- Gives a sprung drive unit a threaded fixing point under a transfer cart's welded deck; one at each corner of the unit.
- Datum: centre of the drive bay, underside of the 10 mm deck. The pad's centre is at x 400, y 230.
- A cross beam's side face stands at y 260.
- Below comes the unit's mounting ear, 16 thick, its top 17 under the deck. About 2 of that gap is for levelling shims.
- The ear has two 16 mm holes at x 320 and 480. M12 × 30 bolts come up through them.
- Load per corner: 4 kN upward from a spring, up to 5 kN either way from the wheel's pull, and 2.5 kN sideways.
- Dry hall; 80 a year.

A thread in the deck itself would be only 10 mm long, and the bolts would show on top. A separate block welded underneath avoids both.

I saw it from 60 × 15 flat bar in S235, which welds easily and needs no other shaping. At 60 wide and centred on y 230, its edge meets the beam's face at y 260, so it can be welded to beam and deck alike.

The 15 mm thickness leaves 2 mm for shims. A 30 mm bolt passes 16 mm of ear and 2 mm of shim and engages 12 mm, one diameter, stopping 3 mm short of the deck.

The two M12 threads are 160 apart. A length of 200 leaves 20 mm beyond each. They are tapped before welding, and the four pads of a unit are set from one jig. The ear's oversize holes take up what remains.

CAD program (OpenSCAD, mm):

```openscad
// Seat pad. The origin is the centre of its lower face, at x 400, y 230 and 15 below the brief's datum; z points up, to the deck.

$fn = 96;

SIDES = [-1, 1];
SEAT_PAD_L = 200;
SEAT_PAD_W = 60;
SEAT_PAD_T = 15;
SEAT_BOLT_D = 12;
SEAT_PAD_HOLES = [for (s = SIDES) [s * 80, 0]];
eps = 0.01;

module holes(d, z0, z1, at = [[0, 0]]) {
    for (p = at)
        translate([p[0], p[1], z0 - eps])
            cylinder(d = d, h = z1 - z0 + 2 * eps);
}

difference() {
    linear_extrude(SEAT_PAD_T)
        square([SEAT_PAD_L, SEAT_PAD_W], center = true);
    holes(SEAT_BOLT_D, 0, SEAT_PAD_T, SEAT_PAD_HOLES);
}
```
